- First segment of a toy hand's index finger, between the knuckle and the middle joint.
- Datum: knuckle axis; x along the finger, z toward its back. The middle joint's axis is at x = 33.
- Hinge links, polypropylene, enter both ends and are to be fixed for good: 14 wide, 1.2 thick, underside at z = -0.25, reaching 10.5 from each axis. They need 0.3 of extra height below while going in.
- Pull strap, 5 x 0.55, passes right through, 8.6 under the middle joint. At the knuckle it slopes down from a sill of the palm, 5.6 under the axis and 8.3 behind it. It pulls the finger shut and also pushes it open. Its bends need a radius of 3.
- Palm: two lugs with front faces at x = -2.2, y = ±4.7, down to z = -12. They must stop the knuckle just past 21 degrees.
- The middle joint closes 60 degrees.
- Width available: 24.
- A 70 N pull along the finger. 100,000 a year; no side cores.

Links of polypropylene call for a polypropylene segment, so that they weld. It is a hollow moulding, formed round two cores that meet halfway and draw out at the ends, which avoids side cores.

The strap runs on the floor of the tunnel, at z = -8.9. The floor's corners have a 5 mm radius and leave a flat 6.7 mm wide for the 5 mm strap. A fin hangs 2 mm above the floor, because a strap that pushes would otherwise buckle upward. Both mouths are rounded to 3 mm where the strap bends.

Above the tunnel each link slides in on two rails and meets two stop ribs 10.55 mm from its axis.

The end faces set the motion. The rear one is nearly square and meets the lugs just past 21 degrees. The front one is cut back until its lower edge lies 31 degrees behind the joint's axis, half the joint's angle and a little more. The body is 19.3 mm wide at the rear and 18.7 mm at the front. Its side walls are 1.3 mm thick in the rear half and thin to 1.0 mm at the front mouth, because the outside narrows that way while the front core widens.

The model, in build123d:

```python
"""Index finger base."""

import math
from bisect import bisect
from itertools import accumulate
from build123d import *

RIB_DRAFT = 0.6
PLAY = 0.2
REACH = 26  # sizes the tools that cut the end faces, so that they reach well past the body
FINGERS = {"Index": (447.5, 29.2, 5.5, 19.3, (33, 31, 39)), "Middle": (448.9, 5.6, 1, 20.8, (38, 33, 40)),
           "Ring": (447.8, -18.7, -1.5, 20.3, (35, 31, 36)), "Little": (444.5, -41.4, -3, 19.3, (31, 25, 27))}
PINCH, FIST = (21, 60, 60), (78, 78, 44)  # degrees of curl: of the index finger, and of the other three
CROWN, WAIST, BELLY, FINGER_FULLNESS = 3.7, -1.8, -10.8, 3
FINGER_WALL, FINGER_DRAFT, FINGER_EDGE, TIP_DOME, TIP_DRAFT = 1.3, 0.6, 0.4, 15, 1
GAP, FACE_BLEND = 3.8, 3  # between two segments; under the webs it opens to a wedge
CRESCENT_X, CRESCENT_R, CRESCENT_SLOPE = -1.7, 7.2, 20
FLOOR, FLOOR_R, SHELF, SHELF_THICK, RAIL_Y, RAIL_THICK = -8.9, 5, -5.6, 1.2, 5.4, 1
FLARE_R = 3  # rounds every edge that a strap bends over
STOP_WIDTH, STOP_PITCH, FIN_LIFT, FIN_R = 1.2, 3.2, 2, 1.2  # two ribs take a link's thrust; a fin between them keeps a pushed strap down
TABLE_WIDTH = 6  # in a tip the shelf is narrow and stands on a rib, so that the long core stays in one piece
CURLS = {name: PINCH if name == "Index" else FIST for name in FINGERS}
BEDS = {name: FLOOR if name == "Index" else SHELF for name in FINGERS}
LINK_WIDTH = 14
LINK_HALF = 10.5
LINK_THICK = 1.2
RIDGE = 0.3
LINK_STOP = LINK_HALF + 0.05
LINK_BOTTOM = -0.25  # the flat underside of link and web
LINK_TOP = LINK_BOTTOM + LINK_THICK
RAIL_TOP = LINK_BOTTOM - RIDGE - PLAY / 2  # a link goes in lower by its ridges
STRAP_WIDTH = 5
STRAP_WAY = STRAP_WIDTH + 1.5
ON_FLOOR = (Align.CENTER, Align.CENTER, Align.MIN)


def tan(degrees):
    return math.tan(math.radians(degrees))


def bow(y0, y1, z0, z1, n, spans=12):
    """Points (y, z) at even steps on half a superellipse from y1 over z1 to y0. n: 2 is an ellipse, 4 nearly square."""
    turns = [k * math.pi / 400 for k in range(401)]
    fine = [Vector((y0 + y1) / 2 + (y1 - y0) / 2 * math.copysign(abs(math.cos(t)) ** (2 / n), math.cos(t)), z0 + (z1 - z0) * round(math.sin(t), 9) ** (2 / n)) for t in turns]
    run = [0, *accumulate((b - a).length for a, b in zip(fine, fine[1:]))]
    spots = [(bisect(run, s := run[-1] * k / spans) - 1, s) for k in range(1, spans)]
    points = [fine[0], *(fine[i] + (fine[i + 1] - fine[i]) * ((s - run[i]) / (run[i + 1] - run[i])) for i, s in spots), fine[-1]]
    return [(p.X, p.Y) for p in points]


def curve(points, start, end):
    step = (Vector(points[1]) - Vector(points[0])).length
    return Edge.make_spline([Vector(p) for p in points], [Vector(t).normalized() * step for t in (start, end)], parameters=list(range(len(points))), scale=False)


def oval(x, half, top, bottom):
    """Closed section of a finger at x, widest at the waist."""
    halves = [[(x, way * y, z) for y, z in bow(-half, half, WAIST, z1, FINGER_FULLNESS)] for way, z1 in ((1, top), (-1, bottom))]
    return Face(Wire([curve(halves[0], (0, 0, 1), (0, 0, -1)), curve(halves[1], (0, 0, -1), (0, 0, 1))]))


def even(rows, count):
    """Rows at even steps, on curves that pass through the given ones and never overshoot them."""
    steps = [math.hypot(b[0] - a[0], max(abs(v - u) for u, v in zip(a[1:], b[1:]))) for a, b in zip(rows, rows[1:])]
    rates = [[(v - u) / h for u, v in zip(a, b)] for a, b, h in zip(rows, rows[1:], steps)]
    slopes = [rates[0], *([2 * p * q / (p + q) if p * q > 0 else 0 for p, q in zip(a, b)] for a, b in zip(rates, rates[1:])), rates[-1]]
    out = []
    for i in range(count):
        s, k = i * sum(steps) / (count - 1), 0
        while k < len(steps) - 1 and s > steps[k]:
            s, k = s - steps[k], k + 1
        t, h = s / steps[k], steps[k]
        out.append([(1 + 2 * t) * (1 - t) ** 2 * a + t * (1 - t) ** 2 * h * p + t * t * (3 - 2 * t) * b + t * t * (t - 1) * h * q
                    for a, b, p, q in zip(rows[k], rows[k + 1], slopes[k], slopes[k + 1])])
    return out


def dome(row, depth, apex):
    """Rows that close a loft over depth, from row toward the sizes of apex."""
    return [(row[0] + depth * math.sqrt(1 - f * f), *(a + (v - a) * f for v, a in zip(row[1:], apex))) for f in (0.98, 0.93, 0.85, 0.75, 0.6, 0.45, 0.3, 0.15, 0.06)]


def skinned(sections, ruled=False):
    with BuildPart() as body:
        loft(sections, ruled=ruled)
    return body.part


def post(x, y, d, z0, z1, draft=0.0):
    """A round post, d across at z0, that narrows toward z1 by draft (widens, if that is negative)."""
    with BuildPart() as body:
        with Locations(Plane((x, y, z0), z_dir=(0, 0, z1 - z0))):
            if draft:
                Cone(d / 2, d / 2 - abs(z1 - z0) * tan(draft), abs(z1 - z0), align=ON_FLOOR)
            else:
                Cylinder(d / 2, abs(z1 - z0), align=ON_FLOOR)
    return body.part


def flare_x(bed, curl):
    """Where the rounding of a segment's mouth runs out into the strap's bed."""
    return face_x(bed - FLARE_R * (1 - math.sqrt(0.5)), curl) + FLARE_R * math.sqrt(0.5)


def flare(mouth, way, bed, curl):
    """Rounds the edge that the strap bends over."""
    run = flare_x(bed, curl)
    x, z = mouth + way * run, bed + (run + 2) * tan(RIB_DRAFT)
    with BuildPart() as tool:
        with BuildSketch(Plane.XZ):
            with Locations((x - way * FLARE_R, z + 1 - FLARE_R / 2)):
                Rectangle(2 * FLARE_R, FLARE_R)
            with Locations((x, z - FLARE_R)):
                Circle(FLARE_R, mode=Mode.SUBTRACT)
        extrude(amount=STRAP_WAY / 2, both=True)
    return tool.part


def face_x(z, curl):
    """How far a segment's end face stands from the axis at height z. The faces of a joint meet just past its full curl."""
    return GAP / 2 + min(z, 0) / BELLY * (-BELLY * tan(curl / 2 + 1) - GAP / 2)


def joint_gap(mouth, way, curl, more=0.0):
    """All that lies beyond a segment's end face."""
    corners = [(face_x(z, curl) + more, z) for z in (2 * REACH, 0, -2 * REACH)] + [(-REACH, -2 * REACH), (-REACH, 2 * REACH)]
    with BuildPart() as gap:
        with BuildSketch(Plane.XZ) as profile:
            Polygon(*[(mouth + way * x, z) for x, z in corners][::-way], align=None)
            if curl > PINCH[0]:  # the index finger's knuckle has a nearly square face
                fillet([v for v in profile.vertices() if abs(v.Y) < 0.01], FACE_BLEND)
        extrude(amount=2 * REACH, both=True)
    return gap.part


def bore_section(x, width, less):
    """The strap's tunnel, and over it a slot. A link slides in on its two rails, and the weld lifts it flat under the crown."""
    side, slot, rail, lead = width / 2 - FINGER_WALL - less, LINK_WIDTH / 2 + PLAY - less, RAIL_Y - less, LINK_HALF * tan(RIB_DRAFT)
    top, seat, under = LINK_TOP + lead - less, RAIL_TOP - lead + less, RAIL_TOP - lead - RAIL_THICK - less
    half = [(side, FLOOR + less), (side, under), (rail, under), (rail, seat), (slot, seat), (slot, top)]
    with BuildSketch(Plane.YZ.offset(x)) as section:
        Polygon(*half, *[(-y, z) for y, z in half[::-1]], align=None)
        fillet(section.vertices().group_by(Axis.Y)[0], FLOOR_R - less)
    return section.sketch


def blade(x0, x1, y, thick, z0, z1):
    """What a slit in a core leaves: a rib that has these sizes at x0, and grows toward x1."""
    with BuildPart() as body:
        with BuildSketch(Plane.YZ.offset(x0)):
            with Locations((y, (z0 + z1) / 2)):
                Rectangle(thick, z1 - z0)
        extrude(amount=x1 - x0, taper=-RIB_DRAFT)
    return body.part


def bore(width, mouth, end, bed, tip):
    """The room that one core leaves, from a segment's mouth to x = end, less the link's stops, the fin and the shelf."""
    way = math.copysign(1, end - mouth)
    with BuildPart() as room:
        loft([bore_section(mouth, width, 0), bore_section(end, width, abs(end - mouth) * tan(RIB_DRAFT))], ruled=True)
        add([blade(mouth + way * LINK_STOP, end, s * STOP_PITCH, STOP_WIDTH, LINK_BOTTOM, CROWN) for s in (1, -1)], mode=Mode.SUBTRACT)
        if bed == SHELF:
            add(blade(mouth, end, 0, TABLE_WIDTH if tip else width, SHELF - SHELF_THICK, SHELF), mode=Mode.SUBTRACT)
            if tip:
                add(blade(mouth, end, 0, STOP_WIDTH, BELLY, SHELF - SHELF_THICK), mode=Mode.SUBTRACT)
        if not tip:
            with BuildPart(mode=Mode.SUBTRACT) as keeper:
                add(blade(mouth + way * (LINK_STOP + 0.5), end, 0, STOP_WIDTH, bed + FIN_LIFT, CROWN))
                fillet(min(keeper.edges().filter_by(Axis.Y), key=lambda e: way * e.center().X + e.center().Z), FIN_R)
    return room.part


def crescent(mouth, way):
    return post(mouth + way * CRESCENT_X, 0, 2 * CRESCENT_R, LINK_TOP, CROWN + 0.5, -CRESCENT_SLOPE)


def finger_rows(width, stations, wall=0.0, draft=FINGER_DRAFT):
    return [(x, width / 2 - less, CROWN - less, BELLY + less) for x in stations for less in [wall + x * tan(draft)]]


def tip_body(width, length, wall=0.0):
    rows = finger_rows(width, (-1, (length - TIP_DOME) / 2, length - TIP_DOME), wall, TIP_DRAFT)
    return skinned([oval(*row) for row in even([*rows, *dome(rows[-1], TIP_DOME - 1.4 * wall, (0, WAIST, WAIST))], 22)])


name = "Index"
place = 0

width, length, bed, tip = FINGERS[name][3], FINGERS[name][4][place], BEDS[name], place == 2
mouths = list(zip((0, length), (1, -1), CURLS[name][place:]))
with BuildPart() as piece:
    add(tip_body(width, length) if tip else skinned([oval(*row) for row in finger_rows(width, (-1, length + 1))], ruled=True))
    add([joint_gap(*mouth) for mouth in mouths], mode=Mode.SUBTRACT)
    skin = [e for f in piece.faces() if f.geom_type not in (GeomType.PLANE, GeomType.CYLINDER) for e in f.edges()]
    fillet([e for e in piece.edges() if skin.count(e) == 1 and e.center().X < length - GAP / 4], FINGER_EDGE)
    with BuildPart(mode=Mode.SUBTRACT):
        add([bore(width, x, length if tip else length / 2, bed, tip) for x, _, _ in mouths])
        if tip:
            add(tip_body(width, length, FINGER_WALL - 0.25), mode=Mode.INTERSECT)
    add([flare(x, way, bed, curl) for x, way, curl in mouths], mode=Mode.SUBTRACT)
    add([crescent(x, way) for x, way, _ in mouths[place == 0:]], mode=Mode.SUBTRACT)  # none at the knuckle

result = piece.part
```
